- Stiffens a 480 mm square, 9.5 mm thick gripper flange against the 120 mm square ram tube that stands on its middle.
- Two on each side of the tube, welded to both. Datum: the corner between tube wall and flange.
- The flange reaches 180 mm out from the wall.
- Room between the two of a pair must stay free for a 40 mm buffer on its post, 80 mm high, or for cable plugs. They stand 88 mm apart, centre to centre.
- Height: the stop surface comes down to 80 mm above the flange when a buffer is fully crushed.
- Load: the gripper tips the flange with 225 N m in hard braking, in any direction.
- Number: 320 a year.

Depth matters most in a rib, and 80 mm is available. At 70 mm high it stays 10 mm below the stop surface. At the tube, two ribs of 12 x 70 mm have 686,000 mm⁴ between them. The bare flange has 34,000, so a pair is some 20 times as stiff there.

It runs out 170 mm, 10 mm short of the flange's edge, which leaves room for the weld to end. From a 12 mm flat at the top it slopes to a 5 mm toe, as the bending falls away outward.

With 12 mm thickness, 76 mm stays clear between a pair: 18 mm either side of the buffer.

The outline is five straight cuts in S235 plate. Laser cutting does them. Tumbling then takes off the burrs and sharp edges, as hands reach between the ribs to the cable plugs, and the rib is painted with the ram.

CAD program (FreeCAD, mm):

```python
"""Tool rib."""

import FreeCAD as App
import Part
from FreeCAD import Vector

RIB = 12
CORNER = 5  # here the height of the toe
TOE = 12  # here the flat at the top
TOOL_RIB_L = 170
TOOL_RIB_H = 70

length = TOOL_RIB_L
height = TOOL_RIB_H
top = TOE
toe = CORNER
thickness = RIB

profile = Part.makePolygon([
    Vector(0, 0, 0),
    Vector(length, 0, 0),
    Vector(length, toe, 0),
    Vector(top, height, 0),
    Vector(0, height, 0),
    Vector(0, 0, 0),
])
result = Part.Face(profile).extrude(Vector(0, 0, thickness))

Part.show(result)
```
